Design the knife for a folding pocket tool. Datum: its pivot, blade open, x to the tip, y to the cutting edge.

It turns 180 degrees on a 3.9 mm post, between two washers. They leave it a gap of 1.7 mm until the post's screw draws them up to its faces. A leaf spring 0.7 mm thick serves as detent and only stop. With the knife open, the leaf's face lies at y = -4.1 from x = -6.4 to 4, where it ends. With the knife shut, it lies at y = 4.1 from x = -4 to 6.4. It may be pushed back 0.35 mm at most.

Shut, the room ends 49 mm from the pivot, and the channel's floor lies at y = 4.2. The wall beside the knife is cut away from 15 to 27 mm, where a fingernail can reach the spine side.

It cuts cord and food, with up to 30 N anywhere on the edge, often wet. 200,000 a year.

It has to hold an edge and survive wet food, so I choose stainless 420, blanked, hardened to 52 HRC and then ground to 1.6 mm.

The tang does three jobs. Flats 4.1 mm from the pivot rest on the leaf at both ends of the swing. They end 1.7 mm behind the pivot in low lobes, which push the leaf back about 0.3 mm and snap the knife home. A square shoulder at x = 4 meets the leaf's end: 30 N at the tip gives 30 × 44.8 / 4.45, about 300 N there.

The clip-pointed blade reaches 44.8 mm from the pivot. Its edge lies at y = 2.8, so it stays 1.4 mm off the floor when shut. Each side is ground at 5.5 degrees to leave a 0.36 mm land, which is then honed at 20 degrees.

The nail groove, 0.7 mm deep, is centred 21.2 mm out, in the wall's opening.

CAD program (CadQuery, mm):

```python
"""Knife."""

from math import radians, tan
import cadquery as cq

PIVOT_HOLE = 4
BLADE_T = 1.6
FLAT, LOBE, SHOULDER, SPINE = 4.1, 1.7, 4, -5.7  # the leaf presses on an oiled flat, which ends LOBE behind the post, and snaps it shut or open; the shoulder meets the leaf's end
TANG_BACK = (-4.2, 2.7, 4)  # rounded so that it lifts the leaf no further than the lobes do
TANG = [(7.5, FLAT, 0.8), (-LOBE, FLAT, 0.8), TANG_BACK, (TANG_BACK[0], -TANG_BACK[1], TANG_BACK[2]), (-LOBE, -FLAT, 0.8), (SHOULDER, -FLAT), (SHOULDER, SPINE, 0.4)]
HONED = 0.002  # half the width of a finished edge
KNIFE_EDGE, KNIFE_GRINDS = [(44.8, -0.2), (38.2, 2.8, 30), (8.7, 2.8)], [(0.18, 5.5), (HONED, 20)]  # grinds: height at the edge, angle
KNIFE = TANG + [(29.5, SPINE, 4), *KNIFE_EDGE[:2], (9.3, 2.8, 0.5), (8.2, 1.7, 0.5)]
NICK_X, NICK_Y, NICK_R, NICK_W = 21.2, -4.4, 16, 1.4  # nail groove: a crescent with walls at 45 degrees


def rounded(corners):
    """A closed line through corners (x, y), or (x, y, radius) where they are rounded."""
    line = cq.Wire.makePolygon([cq.Vector(*c[:2]) for c in corners], close=True)
    for x, y, radius in (c for c in corners if len(c) == 3):
        corner = min(line.Vertices(), key=lambda v: (v.Center() - cq.Vector(x, y)).Length)
        line = line.fillet2D(radius, [corner])
    return line


def bevel(edge, z, angle, thickness):
    """What the wheel takes off: the metal lies left of the edge and rises from z at that angle."""
    path = cq.Wire.makePolygon([cq.Vector(c[0], c[1], z) for c in edge]).fillet(edge[1][2])
    along = (cq.Vector(*edge[1][:2]) - cq.Vector(*edge[0][:2])).normalized()
    rise = (thickness / 2 + 0.1) * (1 if angle > 0 else -1) - z
    return (
        cq.Workplane(cq.Plane((*edge[0][:2], z), cq.Vector(0, 0, 1).cross(along), along))
        .polyline([(-0.5, 0), (0, 0), (rise / tan(radians(angle)), rise), (-0.5, rise)])
        .close()
        .sweep(cq.Workplane(obj=path), transition="transformed")
    )


def plate(corners, thickness=BLADE_T):
    return (
        cq.Workplane(obj=rounded(corners))
        .toPending()
        .moveTo(0, 0)
        .circle(PIVOT_HOLE / 2)
        .extrude(thickness / 2, both=True)
    )


def nail_groove(thickness, side):
    """In the near face (side 1) or the far one (side -1)."""
    cone = cq.Solid.makeCone(NICK_R - NICK_W, NICK_R, NICK_W, cq.Vector(0, NICK_W - NICK_R, -NICK_W))
    groove = (
        cq.Workplane("YZ")
        .polyline([(0, 0), (NICK_W, -NICK_W), (2 * NICK_W, -NICK_W), (2 * NICK_W, 0)])
        .close()
        .extrude(NICK_R, both=True)
        .intersect(cq.Workplane(obj=cone))
    )
    return groove.rotate((0, 0, 0), (0, 1, 0), 90 - 90 * side).translate((NICK_X, NICK_Y, side * thickness / 2))


knife = plate(KNIFE)
for z, angle in KNIFE_GRINDS:
    for side in (1, -1):
        knife = knife.cut(bevel(KNIFE_EDGE, side * z, side * angle, BLADE_T))
knife = knife.cut(nail_groove(BLADE_T, 1))

result = knife
```
